- Supports the wheel side of a gearmotor slung under the deck of a classroom robot car, and spreads the load of its two screw heads.
- Datum: the axle. The gearmotor's outer face is flat, with two M3 screws through it, 20.5 mm ahead of the axle and 8.75 mm above and below it. They thread into a bracket on its inner face, which hangs from the deck and alone places the gearmotor.
- The deck's underside is fixed at 11.5 mm above the axle. The deck is nominally 3 mm thick but may be 0.7 mm off either way.
- Its edge has a notch at the screws' station, 10.3 mm long and 3.15 mm deep, open toward the wheel.
- The tyre's inner face is 5.5 mm from the gearmotor; screw heads stand 1.65 mm high and must fit in too. Between 5 and 26 mm from the axle the wheel is rim, at least 6.2 mm from the gearmotor; nearer in, its hub reaches to 1 mm from the gearmotor.
- Load: about 6 N at the screws in a sudden reversal, and the weight of motor and wheel when the car is picked up.
- 10,000 a year, at very low cost.

A flat T does this job. Its 15 mm head lies on top of the deck and its 10 mm neck hangs through the notch, so it needs no fixing of its own and bears 2.35 mm on each side of the notch.

The deck's top face moves with the sheet's thickness while the gearmotor stays put. The screw holes are therefore upright slots, 3.4 mm wide and 4.4 mm high. An M3 screw can sit 0.7 mm above or below the middle, which covers decks from 2.3 to 3.7 mm.

The loads are a few newtons, so 3 mm acrylic is enough, laser-cut at no tooling cost. With the screw head it takes 4.65 of the 5.5 mm beside the tyre. Cut from a sheet that is 0.7 mm over, it takes 5.35 mm, but the 5.7 mm heads reach only 25.1 mm from the axle, so they face the rim and keep 0.85 mm clear of it. The foot ends 13.25 mm below the axle, which leaves 2.3 mm of material under the lower slot. The lower corners are rounded to 1.5 mm.

The model, in FreeCAD:

```python
"""Motor tab, with x along the car, y up and z through the thickness.

The origin is midway between the two screws, level with the axle and 20.5 mm ahead of it.
"""

import FreeCAD as App
import Part
from FreeCAD import Vector

TYRE_D = 66
AXLE_Z = TYRE_D / 2
BOX_W = 22.5
MOUNT_PITCH = 17.5  # TT gearmotor mounting, two M3
PLATE = 3  # cast sheet, which may be 0.7 off
BOX_PLAY = 0.25  # between gearbox and deck, so that the bracket alone places the gearmotor
DECK_Z = AXLE_Z + BOX_W / 2 + BOX_PLAY
DECK_TOP = DECK_Z + PLATE
TAB_W = 10
TAB_HEAD = 15
TAB_FOOT = 13.25
TAB_SLOT = (3.4, 4.4)  # upright slots for the motor screws, so that the tab's head lies on a deck 2.3 to 3.7 thick
HOLDER_Z = DECK_TOP + PLATE


def corners(shape, y):
    """The edges through the thickness at height y."""
    return [e for e in shape.Edges if abs(e.CenterOfMass.y - y) < 1e-3 and abs(e.CenterOfMass.z) < 1e-3]


def slot(y):
    """An upright screw slot through the plate, centred at height y."""
    r = TAB_SLOT[0] / 2
    s = (TAB_SLOT[1] - TAB_SLOT[0]) / 2
    z = -PLATE / 2
    a, b = Vector(r, y + s, z), Vector(-r, y + s, z)
    c, d = Vector(-r, y - s, z), Vector(r, y - s, z)
    wire = Part.Wire([
        Part.Arc(a, Vector(0, y + s + r, z), b).toShape(),
        Part.LineSegment(b, c).toShape(),
        Part.Arc(c, Vector(0, y - s - r, z), d).toShape(),
        Part.LineSegment(d, a).toShape(),
    ])
    return Part.Face(wire).extrude(Vector(0, 0, PLATE))


neck, top = DECK_TOP - AXLE_Z, HOLDER_Z - AXLE_Z
half = [(TAB_W / 2, -TAB_FOOT), (TAB_W / 2, neck), (TAB_HEAD / 2, neck), (TAB_HEAD / 2, top)]
points = half + [(-x, y) for x, y in half[::-1]]
outline = Part.makePolygon([Vector(x, y, -PLATE / 2) for x, y in points + points[:1]])
tab = Part.Face(outline).extrude(Vector(0, 0, PLATE))
tab = tab.makeFillet(1.5, corners(tab, -TAB_FOOT))
tab = tab.makeFillet(0.5, corners(tab, top))
tab = tab.cut([slot(-MOUNT_PITCH / 2), slot(MOUNT_PITCH / 2)])

result = tab
Part.show(result)
```
